- Sits on each end of a toy truck's drive shaft and turns an axle at right angles, at 3 to 1.
- Datum: the axle's axis, measured along the drive shaft, which points straight at it.
- Crown gear on the axle: 24 teeth, module 0.5, 20°. Its teeth lie from 5.76 to 6.84 mm; their tips come to 1.75 mm from the shaft's axis, their roots to 2.73 mm.
- Shaft end: steel, knurled, 1.6 mm across, starts at 5.2 mm; from 8.1 mm a cone widens it to 2 mm.
- The shaft's bearing wall stands at 8.6 mm, and the pinion has to limit the shaft's end float against it.
- Up to 5.4 mN m, both directions, dry.
- 100,000 a year.

Three to one against 24 teeth means 8 teeth. Stall puts 5.4 / 2 = 2.7 N on them, which acetal carries without grease; moulding forms teeth and bore in one shot.

A shift of +0.3 thickens the roots. The root circle is 3.05 mm across, so about 0.75 mm of wall remains round the bore. That wall takes a 0.04 mm press on the knurled 1.6 mm seat. On a full 2 mm shaft it would fall to about 0.5 mm.

The crown's teeth are only 1.1 mm wide, but the pinion is 3.2 mm long. The extra length grips the shaft and brings the inner face to 8.4 mm, 0.2 mm from the bearing wall, where it limits the float. Both ends of the bore have 0.3 mm chamfers: the inner one starts the press, and then stops on the shaft's cone.

CAD program (OpenSCAD, mm):

```openscad
// Drive pinion, along z from its outer face, which lies 5.2 mm from the axle's axis; z points away from the axle.

$fn = 96;

PRESS = 0.04;
LEAD = 0.3;  // lead-in chamfer
PRESSURE_ANGLE = 20;
BACKLASH = 0.1;  // modules off each tooth
DRIVE_PINION = [0.5, 8, 0.3];  // module, teeth, profile shift
PINION_SEAT_D = 1.6;
PINION_L = 3.2;
FLANK_STEPS = 12;
eps = 0.01;

function polar(r, degrees) = r * [cos(degrees), sin(degrees)];

// Points of the arc from a through b to c.
function arc(a, b, c, steps = FLANK_STEPS) =
    let (
        p = b - a,
        q = c - a,
        centre = a + [q.y * (p * p) - p.y * (q * q), p.x * (q * q) - q.x * (p * p)] / (2 * cross(p, q)),
        u = a - centre,
        v = c - centre,
        from = atan2(u.y, u.x),
        sweep = atan2(cross(u, v), u * v)
    )
    [for (i = [0:steps]) centre + polar(norm(u), from + sweep * i / steps)];

// A hole along z, chamfered at both ends.
module gear_bore(start, end, d, lead = LEAD) {
    rotate_extrude()
        polygon([
            [0, start - eps],
            [d / 2 + lead, start - eps],
            [d / 2 + lead, start],
            [d / 2, start + lead],
            [d / 2, end - lead],
            [d / 2 + lead, end],
            [d / 2 + lead, end + eps],
            [0, end + eps]
        ]);
}

function tip_radius(gear) = gear[0] * (gear[1] / 2 + gear[2] + (gear[1] < 12 ? 0.9 : 1));

// Half the angle, in degrees, that a tooth fills at radius r.
function half_tooth(gear, r) =
    let (
        m = gear[0],
        z = gear[1],
        shift = gear[2],
        a = PRESSURE_ANGLE,
        b = acos(min(m * z / 2 * cos(a) / r, 1))
    )
    (90 + (2 * shift * tan(a) - BACKLASH) * 180 / PI) / z
        + (tan(a) - tan(b)) * 180 / PI - a + b;

// A spur gear's body with involute teeth about z; one tooth points along +x.
module teeth(gear, start, width) {
    m = gear[0];
    z = gear[1];
    shift = gear[2];
    root = m * (z / 2 + shift - 1.25);
    tip = tip_radius(gear);
    low = m * z / 2 * cos(PRESSURE_ANGLE);  // base circle

    function flank(k, side, r) = polar(r, 360 * k / z + side * half_tooth(gear, r));

    translate([0, 0, start])
        linear_extrude(height = width)
            polygon([
                for (k = [0:z - 1])
                    each concat(
                        [flank(k, -1, root)],
                        arc(flank(k, -1, low), flank(k, -1, (low + tip) / 2), flank(k, -1, tip)),
                        arc(flank(k, 1, tip), flank(k, 1, (low + tip) / 2), flank(k, 1, low)),
                        [flank(k, 1, root)]
                    )
            ]);
}

module drive_pinion() {
    difference() {
        teeth(DRIVE_PINION, 0, PINION_L);
        gear_bore(0, PINION_L, PINION_SEAT_D - PRESS);
    }
}

drive_pinion();
```
